- Need: 400 a year, two for each toy robot. The piece carries a gripper servo on the shoulder servo's horn.
- Datum: shoulder axis and the horn's outer face; "ahead" is along the arm.
- Horn: arm 15.5 mm long, holes of 1.8 mm diameter 6.6, 10 and 13.4 mm ahead. Its boss, 6.4 mm in diameter, stands 1.5 mm proud.
- The gripper servo's flat side faces the horn, 2.0 mm outside the datum face. It runs from 8.1 to 30.6 mm ahead, and from 7.5 mm below the axis to 11.5 above.
- A card band, 12 to 23 mm ahead, wraps the servo and this piece together. Its inside ends 8 mm below the axis, and it passes 0.1 mm behind the horn's arm.
- The gripper can apply 0.12 N·m about an upright axis, which bends the piece sideways.

Only 2 mm separates the horn from the servo, so the part is a flat strip of 5052 aluminium, 1.5 mm thick. That leaves 0.5 mm for foam tape. It is laser-cut, then drilled and tapped.

It is 13 mm wide, so its lower edge is 6.5 mm below the axis and fits inside the card band. It ends 29 mm ahead, which gives an 18 mm long tape full support under the servo.

A fork at the shoulder end centres the strip on the horn's boss. Three M1.6 holes match the horn's, but only the first two get screws. A head on the third would stand in the way of the band, which passes 0.1 mm behind the horn.

The gripper's moment acts across the thin direction. At a screw hole the section is 11.4 × 1.5 mm, and the stress is 120/(11.4 × 1.5²/6) = 28 MPa, well below what this alloy bears.

The model, in build123d:

```python
"""Arm strip."""

from build123d import *

LEFT, RIGHT = SIDES = (1, -1)
STRIP_T = 1.5
PILOT_D = 6.6  # takes the horn's ring
HORN_HOLES = (6.6, 10, 13.4)
HORN_SCREW_D = 1.6
STRIP_W, STRIP_TOE, STRIP_CORNER, TOE_CORNER, TOE_LEAD_IN = 13, 2.2, 1.5, 2, 0.75
ARM_STRIP_L = 29


def corners(sketch, points):
    return [sketch.vertices().sort_by_distance(p)[0] for p in points]


def horn_seat(length):
    """The end of a strip that takes a horn: a fork round its ring, and three M1.6 holes over the horn's own."""
    with BuildSketch(mode=Mode.PRIVATE) as seat:
        with Locations((-STRIP_TOE, 0)):
            Rectangle(length + STRIP_TOE, STRIP_W, align=(Align.MIN, Align.CENTER))
        fillet(seat.vertices().group_by(Axis.X)[0], TOE_CORNER)
        Circle(PILOT_D / 2, mode=Mode.SUBTRACT)
        Rectangle(PILOT_D, PILOT_D, align=(Align.MAX, Align.CENTER), mode=Mode.SUBTRACT)
        fillet(corners(seat, [(-STRIP_TOE, s * PILOT_D / 2) for s in SIDES]), TOE_LEAD_IN)
        with Locations(*[(r, 0) for r in HORN_HOLES]):
            Circle(HORN_SCREW_D / 2, mode=Mode.SUBTRACT)
    return seat.sketch


with BuildPart() as strip:
    extrude(horn_seat(ARM_STRIP_L), amount=STRIP_T)
    fillet(strip.edges().filter_by(Axis.Z).group_by(Axis.X)[-1], STRIP_CORNER)

result = strip.part
```
